Electronics at each end of a field robot need an enclosure that suits either end; 100 are built a year. It hangs on an upright plate, where 900 mm of width and 380 mm of height are free, by four M5 screws on 600 × 240 mm. Inside go a 480 mm top-hat rail, its screws 452 mm apart, with units up to 105 mm deep and 120 mm high, and a 150 × 100 mm circuit board with holes on 138 × 88 mm. Cables up to 12 mm thick enter from below through a bought plate for a 216 × 62 mm opening, and from the back through a 50 mm grommet. One end wall takes a 22 mm switch. The compartment is damp and dusty.

One folded tray in 2 mm aluminium 5052 serves both ends, so there is a single blank and no tooling. It is laser cut, folded up on four sides and powder coated. The corner gaps are filled with sealant.

At 660 × 290 × 130 mm, the rail and the board, set upright, fit side by side. Above and below the 120 mm high units about 80 mm stays free for bending the thick cables. The depth clears the 105 mm units on their rail.

The rail sits 40 mm off centre to make room for the board. The cable opening is in the lower wall, so water can't run in along the cables that enter there. Those through the back come down to their grommet, so a sealing plug closes it round them. The 22.5 mm switch hole is at the board's end. Two 5.4 mm holes near the rim of each end wall take clinch nuts for a lid that slips over the tray.

CAD program (FreeCAD, mm):

```python
"""Control box, drawn lying on its back: z = 0 is the face against the plate, and y is up. The gaps at its corners are filled with sealant, which isn't drawn"""

import FreeCAD as App
import Part
from FreeCAD import Vector

SKIN = 2
PANEL_HOLE = 22.5  # 22 mm control-station hole, IEC 60947-5-1
BOARD_HOLES = (138, 88)
BOX = (660, 290, 130)
BOX_SCREWS = (600, 240)
BOX_LID_SCREWS = (-80, 80)
BOX_LID_SCREW_Z = 118
DIN_X = -40
DIN_SCREWS = (-226, 226)
BOX_BOARD_X, BOX_GROMMET, GROMMET, BOX_SWITCH_Z = 255, (0, 100), 50, 70
ENTRY = (216, 62)
ENTRY_Z = 70

X = Vector(1, 0, 0)
Z = Vector(0, 0, 1)


def corners(across, along):
    return [(x * across / 2, y * along / 2) for x in (-1, 1) for y in (-1, 1)]


def pierce(shape, points, axis, d, depth=30):
    """Round holes along that axis, through a sheet that the points lie in."""
    return shape.cut([Part.makeCylinder(d / 2, depth, Vector(*p) - axis * (depth / 2), axis) for p in points])


def block(x, y, z):
    """A box between two x, two y and two z."""
    return Part.makeBox(abs(x[1] - x[0]), abs(y[1] - y[0]), abs(z[1] - z[0]), Vector(min(x), min(y), min(z)))


def rounded(span, run, z, r):
    """A block whose two bottom edges along y are rounded."""
    b = block((-span / 2, span / 2), (-run / 2, run / 2), z)
    edges = [e for e in b.Edges if abs(e.CenterOfMass.z - z[0]) < 1e-3 and abs(e.CenterOfMass.y) < 1e-3]
    return b.makeFillet(r, edges)


def folded(span, run, depth, t=SKIN):
    """A sheet along y with two walls folded up at right angles."""
    return rounded(span, run, (0, depth), 2 * t).cut(rounded(span - 2 * t, run + 2, (t, depth + 1), t))


def tray(length, width, depth, t=SKIN):
    """A sheet with four walls folded up, which meet at the corners with a small gap."""
    parts = [
        folded(length, width - 4 * t, depth, t),
        folded(width, length - 4 * t, depth, t).rotated(Vector(), Z, 90),
    ]
    for s in (-1, 1):
        parts.append(block((s * length / 2, s * (length / 2 - t)), (t + 0.3 - width / 2, width / 2 - t - 0.3), (3 * t, depth)))
        parts.append(block((t + 0.3 - length / 2, length / 2 - t - 0.3), (s * width / 2, s * (width / 2 - t)), (3 * t, depth)))
    return parts[0].multiFuse(parts[1:]).removeSplitter()


def box_back(shape):
    screws = corners(*BOX_SCREWS) + [(DIN_X + x, 0) for x in DIN_SCREWS]
    shape = pierce(shape, [(x, y, 0) for x, y in screws], Z, 5.5)
    return pierce(shape, [(*BOX_GROMMET, 0)], Z, GROMMET)


length, width, depth = BOX
box = tray(*BOX)
box = box_back(box)
box = pierce(box, [(BOX_BOARD_X + x, y, 0) for y, x in corners(*BOARD_HOLES)], Z, 4.2)
box = pierce(box, [(0, y, BOX_LID_SCREW_Z) for y in BOX_LID_SCREWS], X, 5.4, 2 * length)
box = pierce(box, [(length / 2, 0, BOX_SWITCH_Z)], X, PANEL_HOLE)
box = box.cut(block(
    (-ENTRY[0] / 2, ENTRY[0] / 2),
    (-width / 2 - 5, -width / 2 + 5),
    (ENTRY_Z - ENTRY[1] / 2, ENTRY_Z + ENTRY[1] / 2),
))

result = box
Part.show(result)
```
